Close the upper end of a pneumatic lifting module's housing, 72 mm wide and 50 deep. Positions are from its centre line, forward from its back face.

- Housing threads: M4 at 29 mm to each side, 7 forward, and at 10 mm to each side, 26.5 forward.
- A round post, 22.5 left and 37 forward, ends 6 mm under the cap. It carries the upper absorber and pushes up with about 400 N at each stop. Its height must be adjustable from above.
- An 8 mm rod, 3.5 right and 10 forward, with an M3 thread in its end, pushes up with 188 N and must be held.
- A hex key must reach straight down at 22.5 right, 37.5 forward.
- A hose coupling, 36 mm across, passes up and down, its axis on the centre line, 75 forward.
- 150 a year.

Both loads push upward, so the cap is a plate in bending held by four M4 screws. I mill it from 6061-T6, 10 mm thick.

That thickness gives an M8 thread eight turns above the post. A set screw in it sets the post's height from above and takes the blow. The rod bears on the cap's underside, and an M3 screw from above only keeps it there. Counterbores 4.5 mm deep sink the M4 and M3 heads and leave 5.5 mm under them.

A notch open to the front, from 2 mm left to 26.5 mm right and starting 33 mm forward, lets the key down. The outline follows the housing and adds a curved lip in front. An arc of 24 mm radius is cut out of that lip, so the coupling passes with 6 mm to spare.

CAD program (CadQuery, mm):

```python
"""Top cap."""

import cadquery as cq

G18 = 9.728  # pipe thread G1/8, ISO 228
THREAD = {3: (0.5, 2.5, 3.4, 6), 4: (0.7, 3.3, 4.5, 7.5), 5: (0.8, 4.2, 5.5, 9.5), 6: (1, 5, 6.6, 11), 8: (1.25, 6.8, 9, 15), G18: (0.907, 8.8), 10: (1, 9), 12: (1, 11), 16: (1, 15)}
SINK = {3: 4.5, 4: 4.5, 5: 5.5}  # usual depth of a counterbore
SIDES = (-1, 1)
CORNER = 3.5  # inside corners of milled outlines
MODULE_W = 72
MODULE_D = 50
POCKET_Y = (-46, -29)
STOP_X = 22.5
END_SCREWS = [(s * x, y) for s in SIDES for x, y in ((29, -7), (10, -26.5))]
TOP_CAP_T = 10
LIP = (-53, -56.5)
CAP_NOTCH = (-2, 26.5, -33)
RISER_ROOM, CAP_OVAL, CAP_SPARES = 24, ((-31, -22), 13, 7, 1.5), [(-23, -24), (-14, -44)]
STAY_AT = (3.5, -10)
TOP_CAP_HOLE = (-10, -4)
COVER_W = 60
POST_D = 16
POST_AT = (-STOP_X, POCKET_Y[1] - POST_D / 2)
CONDUIT_Y = -75

half, lip = MODULE_W / 2, COVER_W / 2
plate = (
    cq.Workplane("XY")
    .polyline([(-lip, LIP[0]), (-lip, -MODULE_D), (-half, -MODULE_D), (-half, 0), (half, 0), (half, -MODULE_D), (lip, -MODULE_D), (lip, LIP[0])])
    .threePointArc((0, LIP[1]), (-lip, LIP[0]))
    .close()
    .extrude(TOP_CAP_T)
    .edges("|Z")
    .edges(cq.selectors.BoxSelector((-lip - 1, -MODULE_D - 1, -1), (lip + 1, -MODULE_D + 1, TOP_CAP_T + 1)))
    .fillet(2.5)
)
notch = (
    cq.Workplane("XY")
    .center(sum(CAP_NOTCH[:2]) / 2, CAP_NOTCH[2] - MODULE_D / 2)
    .rect(CAP_NOTCH[1] - CAP_NOTCH[0], MODULE_D)
    .extrude(TOP_CAP_T)
    .edges("|Z")
    .fillet(CORNER)
)
riser = cq.Workplane("XY").center(0, CONDUIT_Y).circle(RISER_ROOM).extrude(TOP_CAP_T)

middle, length, width, depth = CAP_OVAL
result = (
    plate.cut(notch)
    .cut(riser)
    .faces(">Z")
    .workplane(origin=(0, 0, TOP_CAP_T))
    .pushPoints([middle])
    .slot2D(length, width, 90)
    .cutBlind(-depth)
    .faces(">Z")
    .workplane(origin=(0, 0, TOP_CAP_T))
    .pushPoints([CAP_SPARES[1], *END_SCREWS])
    .cboreHole(THREAD[4][2], THREAD[4][3], SINK[4])
    .pushPoints([POST_AT])
    .hole(8)
    .pushPoints([STAY_AT])
    .cboreHole(THREAD[3][2], THREAD[3][3], SINK[3])
    .pushPoints([TOP_CAP_HOLE, CAP_SPARES[0]])
    .hole(THREAD[3][2])
)
```
